- Guides embossed carrier tape round a bend on its way to the track of a taping machine.
- Tape: 12 mm wide, not to be bent tighter than 30 mm radius. Its pockets face the roller. They stand up to 3.5 mm deep, and across the width they lie between 1.25 mm on one side of the tape's middle and 3.75 mm on the other. They must not be pressed.
- The tape may drift 0.6 mm to either side, no more.
- Axle: fixed, stainless, 7.9 mm in diameter, with 18.4 mm between its shoulder and its clip. The tape's middle is midway between them.
- Pull in the tape: up to 50 N. It moves 8 mm at a time, about once every 3 s, without lubrication.
- The tape will carry static-sensitive parts.
- 40 a year.

The bend limit fixes the running diameter at 60 mm. The roller is turned from antistatic acetal, which runs dry on a stainless axle and keeps static low, so it needs no bearings.

The tape runs in a groove 12.6 mm wide, which allows 0.3 mm of drift each way; end play on the axle adds 0.2 mm. Flanges of 65 mm diameter stand 2.5 mm above it and keep the tape in.

The pockets must hang free. A relief of 52 mm diameter gives them 4 mm of depth. It is 8.5 mm wide, so it reaches 4.25 mm to each side of the middle. The pockets reach 3.75 mm, or 4.05 mm with drift, and stay clear. The tape then bears on two lands of about 2 mm along its edges.

The relief is symmetrical although the pockets are not, so the roller can go on either way round. A width of 18 mm leaves 0.4 mm of end play on the axle. The bore is 8 mm.

The model, in CadQuery:

```python
"""Tape idler. The tape runs on its edges, with the pockets in the relief."""

import cadquery as cq

SMALL_SHAFT = 8
TAPE_W = 12
TAPE_BEND = 30
IDLER_D = 2 * TAPE_BEND
IDLER_FLANGE_D = 65
IDLER_RELIEF_D = 52
IDLER_W = 18
IDLER_GAP = TAPE_W + 0.6
IDLER_RELIEF = 8.5


def groove(part, d, z, width):
    """Turns a shaft down to d, from z upward."""
    ring = (
        cq.Workplane("XY", origin=(0, 0, z))
        .circle(3 * d / 2)
        .circle(d / 2)
        .extrude(width)
    )
    return part.cut(ring)


idler = (
    cq.Workplane("XY")
    .circle(IDLER_FLANGE_D / 2)
    .extrude(IDLER_W / 2, both=True)
    .faces("<Z or >Z")
    .edges()
    .chamfer(0.5)
)
idler = groove(idler, IDLER_D, -IDLER_GAP / 2, IDLER_GAP)
idler = groove(idler, IDLER_RELIEF_D, -IDLER_RELIEF / 2, IDLER_RELIEF)
idler = idler.faces(">Z").workplane(origin=(0, 0, 0)).hole(SMALL_SHAFT)

result = idler
```
